- Rear lower beam of a three-limb transformer frame: it squeezes the lower yoke, carries coil supports and conducts earth faults.
- Datum: mid-length (x), underside (up).
- Inner face: two yoke packings centred at x = ±175.
- M12 yoke studs: x = ±435, 73 up, 12 kN each; x = ±459, 32 up, 8 kN each. Each end's nuts pull on a plate 76 × 80 × 10 mm.
- Tie pins, 30 mm in diameter, enter the inner face at x = 0 and ±350, 50 up. Each pulls up with 14 kN.
- Coil supports press on the top with 7 kN each. Their pins have 7.8 mm spigots, 90.5 mm either side of each tie pin and 25.5 mm behind the inner face.
- Saddles beneath at x = ±330.
- Earth joints on the inner face: two M8 at x = ±20, 34 up; one M10 lug at x = −500, 20 up.
- Length available 1,200 mm; 300 a year.

Bending by the yoke studs decides the section. Each end pulls with 20 kN, about 270 mm outboard of the packing's middle, which makes 5.4 kN m. I use a 100 × 50 × 6 mm tube. Beside the middle pin hole its modulus is about 17,900 mm³, so the stress is 300 MPa. S235 would yield; S355 holds.

That lever needs even pressure along the packings. A tube made straight would bear on the packings' outer ends and leave the yoke's centre joint slack. So I camber it before it is drilled: it is pressed at its middle until each half leans back 0.4°, and bulges toward the yoke when free. Along a 275 mm packing that makes 275 × tan 0.4° = 1.9 mm. Even pressure bends the tube as much there, at a second moment of 605,000 mm⁴: 0.4 mm from its slope at the packing's inner end and 1.5 mm from the bending beyond. The model shows the tube straight, as the studs draw it.

The tube is sawn to 1,075 mm, cambered, drilled and tapped. The coil supports' pins and the saddles are welded on, and then it is powder coated. Powder insulates, so the earth seats and the M10 thread are masked and stay bare: the inner face round the two M8 holes and under the M10 lug, and the inside of that wall under the stud plates, since the yoke studs earth the front beam.

- **Studs:** the inner wall has 13.5 mm holes. The outer wall has 26 mm openings for the nuts' socket. The 88 mm high bore lets the 80 mm plates slide in from the ends.
- **Tie pins:** 32 mm holes give 2 mm of play, so three pins can enter together.
- **Earth bolts:** the M8 bolts pass through 11 mm holes, which leaves the load to the pins. Openings of 22 mm admit their socket. The lug's M10 thread is cut in the wall.
- **Coil supports:** six 8 mm holes in the top seat the pins for welding.

The model, in OpenSCAD:

```openscad
// Lower LV clamp.

$fn = 96;
eps = 0.1;

PITCH = 350;
LIMBS = [-PITCH, 0, PITCH];
CORE_HALF = 90;
TIE_T = 8;
TIE_STRIP_T = 2;
TIE_PIN_D = 30;
TIE_PIN_PLAY = 2;
PACKING_T = TIE_T + TIE_STRIP_T;
CLAMP_L = 1075;
CLAMP_H = 100;
CLAMP_W = 50;
CLAMP_R = 9;
CLAMP_WALL = 6;
CLAMP_IN = CORE_HALF + PACKING_T;
CLAMP_Y = CLAMP_IN + CLAMP_W / 2;
STUD_PAIR = [[435, 73], [459, 32]];  // the one nearer the coils is set to 12 kN and the other to 8, against the roll from the coils' pressure
YOKE_STUDS = [for (end = [-1, 1], p = STUD_PAIR) [end * p[0], p[1]]];
ACCESS_D = 26;
LOWER_PIN_H = 50;
// clearance holes
CLEAR_M8 = 9;
CLEAR_M12 = 13.5;
// two M8 earth bolts below the middle pin, and the openings for their socket
BOND_SPAN = 40;
BOND_BEYOND = 17;
BOND_ACCESS_D = 22;
BOND_HOLE_D = CLEAR_M8 + TIE_PIN_PLAY;  // the pins carry the load
JUMPER_X = -500;
JUMPER_H = 20;
JUMPER_D = 10;  // M10 for the earth lead
BLOCK_PIN_R = 128;
LOWER_BLOCK_ANGLE = 45;
BLOCK_PIN_SEAT = 8;
CENTRE = 35;  // y of the centre of the coil's arc

// Height of the holes for the M8 earth bolts.
BOND_Z = LOWER_PIN_H - (BOND_BEYOND - TIE_PIN_PLAY / 2);

// The holes [x, z, d] in the clamp's inner and outer wall.
INNER_HOLES = [
    for (hand = [-1, 1]) [hand * BOND_SPAN / 2, BOND_Z, BOND_HOLE_D],
    for (p = YOKE_STUDS) [p[0], p[1], CLEAR_M12],
    for (x = LIMBS) [x, LOWER_PIN_H, TIE_PIN_D + TIE_PIN_PLAY],
    [JUMPER_X, JUMPER_H, JUMPER_D]
];
OUTER_HOLES = [
    for (hand = [-1, 1]) [hand * BOND_SPAN / 2, BOND_Z, BOND_ACCESS_D],
    for (p = YOKE_STUDS) [p[0], p[1], ACCESS_D]
];

// The left and the right block of each coil.
BLOCK_PIN_SEATS = [
    for (x = LIMBS, hand = [-1, 1])
        [x + hand * BLOCK_PIN_R * sin(LOWER_BLOCK_ANGLE),
         CENTRE + BLOCK_PIN_R * cos(LOWER_BLOCK_ANGLE) - CLAMP_Y]
];

module rounded_rectangle(w, h, r) {
    offset(r = r)
        square([w - 2 * r, h - 2 * r], center = true);
}

// A bar along x, centred on the clamp's section.
module bar(length, w, h, r) {
    translate([0, 0, CLAMP_H / 2])
        rotate([90, 0, 90])
            linear_extrude(height = length, center = true)
                rounded_rectangle(w, h, r);
}

// Cutters from the middle of the tube out through one tall wall.
module wall_holes(holes, way) {
    for (hole = holes)
        translate([hole[0], 0, hole[1]])
            rotate([-way * 90, 0, 0])
                cylinder(d = hole[2], h = CLAMP_W);
}

// A yoke clamp along x, standing on z = 0, straight as the yoke studs draw it.
// Free, each half leans back 0.4 degrees from the middle, so the tube bulges toward the yoke; it is cambered before it is drilled.
difference() {
    bar(CLAMP_L, CLAMP_W, CLAMP_H, CLAMP_R);
    bar(CLAMP_L + 2 * eps, CLAMP_W - 2 * CLAMP_WALL, CLAMP_H - 2 * CLAMP_WALL, CLAMP_R - CLAMP_WALL);

    wall_holes(INNER_HOLES, -1);
    wall_holes(OUTER_HOLES, 1);

    for (p = BLOCK_PIN_SEATS)
        translate([p[0], p[1], CLAMP_H - CLAMP_WALL - eps])
            cylinder(d = BLOCK_PIN_SEAT, h = CLAMP_WALL + 2 * eps);
}
```
